Please design the end cap that covers brake and resolver on a servomotor. The robot's three large motors need 900 a year. Its three small ones have the same tail and need another 900, in a second colour.

Datum: the rear face of the motor's housing. A spigot of Ø112 stands 16 mm out of it, with three M4 threads in its side, 9 mm from the face and 120° apart. Behind it sit the brake, Ø96 up to 60 mm, and the resolver, Ø72 up to 95 mm and Ø56 up to 118 mm. An aluminium name disc, Ø84 × 2 mm, is glued on the end.

The cap carries nothing, but it gets knocked by tools and elbows, is warmed by the brake and lives in coolant mist. Fitters take it off often.

At 1,800 a year one mould pays, so the cap is injection-moulded in nylon with 30% glass, which stands oil, warmth and knocks.

It follows its contents in three tiers, from Ø121 at the mouth to Ø88 at the end, 132 mm long. Every tier tapers, so the cap leaves the mould. The wall is 3.5 mm; 18 shallow flutes take about 1.2 mm of it and break up the plain surface. Inside corners have a 2 mm radius. Above the resolver 8.5 mm stay free.

The sprue sits in the middle of the end, in a dimple 1 mm deep inside the disc's recess. There the gate is drilled out with 7 mm, and the glued disc closes the hole.

Three 4.5 mm holes take the M4 screws from the side. They lie between flutes, so the heads have a full rim to sit on.

Sealant keeps the coolant mist out. Dry, the rim would only stand against the motor's face, the side screws don't press it there, and 0.5 to 1 mm stay open round the spigot; a brake with oil on its linings can let the arm sink. So the fitter lays a 3 mm bead of non-setting, oil-proof sealant in the corner between spigot and face, pushes the cap home into it and puts a dab under each screw head. What the rim squeezes inward fills at most 9 mm of the gap's 16 mm length, so none gets to the brake. The sealant never sets, so the cap still comes off by hand; the old bead is wiped away and a fresh one laid each time the cap is refitted.

The model, in CadQuery:

```python
"""Main motor cap."""

from math import atan2, degrees
import cadquery as cq

CLEARANCE = {3: 3.4, 4: 4.5, 5: 5.5, 6: 6.6, 8: 9, 10: 11, 12: 13.5, 14: 15.5, 16: 17.5, 20: 22}
CAP_STEPS = ((0, 60.5), (32, 59.5), (34, 56), (72, 54.5), (74, 49), (125, 46), (132, 44))
CAP_WALL = 3.5
CAP_FLUTES = 18
CAP_SCREW_Z = 9
CAP_LID_R = 42
CAP_FILLET, GATE_R, GATE_SUNK, GATE_HOLE = 2, 8, 1, 7  # the inside corners, and the dimple under the lid where the gate is drilled out
CAP_SCREWS = (60, 180, 300)
GATE = CAP_STEPS[-1][0] - 1 - GATE_SUNK


def about_z(tool, angle):
    return tool.rotate((0, 0, 0), (0, 0, 1), angle)


def gate_dimple(z):
    return [(GATE_R + 3 * GATE_SUNK, z), (GATE_R, z - GATE_SUNK), (0, z - GATE_SUNK)]


def cap_outside():
    """The fluted outside of a motor's end cap."""
    top = CAP_STEPS[-1][0]
    profile = [(0, 0), *[(r, z) for z, r in CAP_STEPS], (CAP_LID_R + 0.3, top), (CAP_LID_R + 0.2, top - 1), *gate_dimple(top - 1)]
    cap = cq.Workplane("XZ").polyline(profile).close().revolve(360, (0, 0, 0), (0, 1, 0))
    for (z0, r0), (z1, r1) in zip(CAP_STEPS[0:6:2], CAP_STEPS[1:6:2]):
        flute = (
            cq.Workplane("XY", origin=(0, 0, 3))
            .circle(8 / 2)
            .extrude(z1 - z0 + 5 - 3)
            .rotate((0, 0, 0), (0, 1, 0), degrees(atan2(r1 - r0, z1 - z0)))
            .translate((r0 + 2.8, 0, z0))
        )
        for k in range(CAP_FLUTES):
            cap = cap.cut(about_z(flute, 360 * (k + 0.5) / CAP_FLUTES))
    return cap


def cap_room():
    top = CAP_STEPS[-1][0] - 1 - CAP_WALL
    steps = [(r - CAP_WALL, max(z - CAP_WALL + 1, 0)) for z, r in CAP_STEPS[:-2]]
    crown = (CAP_LID_R, top)
    profile = (
        cq.Sketch()
        .polygon([(0, 0), *steps, crown, *gate_dimple(top), (0, 0)])
        .vertices(cq.selectors.BoxSelector((CAP_LID_R - 1, 1, -1), (CAP_STEPS[0][1], top + 1, 1)))
        .fillet(CAP_FILLET)
    )
    return cq.Workplane("XZ").placeSketch(profile).revolve(360, (0, 0, 0), (0, 1, 0))


def make_motor_cap():
    """Its rim and its screws' heads are bedded in non-setting sealant, fresh at each fitting."""
    cap = cap_outside().cut(cap_room())
    screw = (
        cq.Workplane("YZ", origin=(CAP_STEPS[0][1] - 6, 0, CAP_SCREW_Z))
        .circle(CLEARANCE[4] / 2)
        .extrude(6 + 0.5)
    )
    for a in CAP_SCREWS:
        cap = cap.cut(about_z(screw, a))
    gate = (
        cq.Workplane("XY", origin=(0, 0, GATE - CAP_WALL))
        .circle(GATE_HOLE / 2)
        .extrude(CAP_WALL + 0.5)
    )
    return cap.cut(gate)


result = make_motor_cap()
```
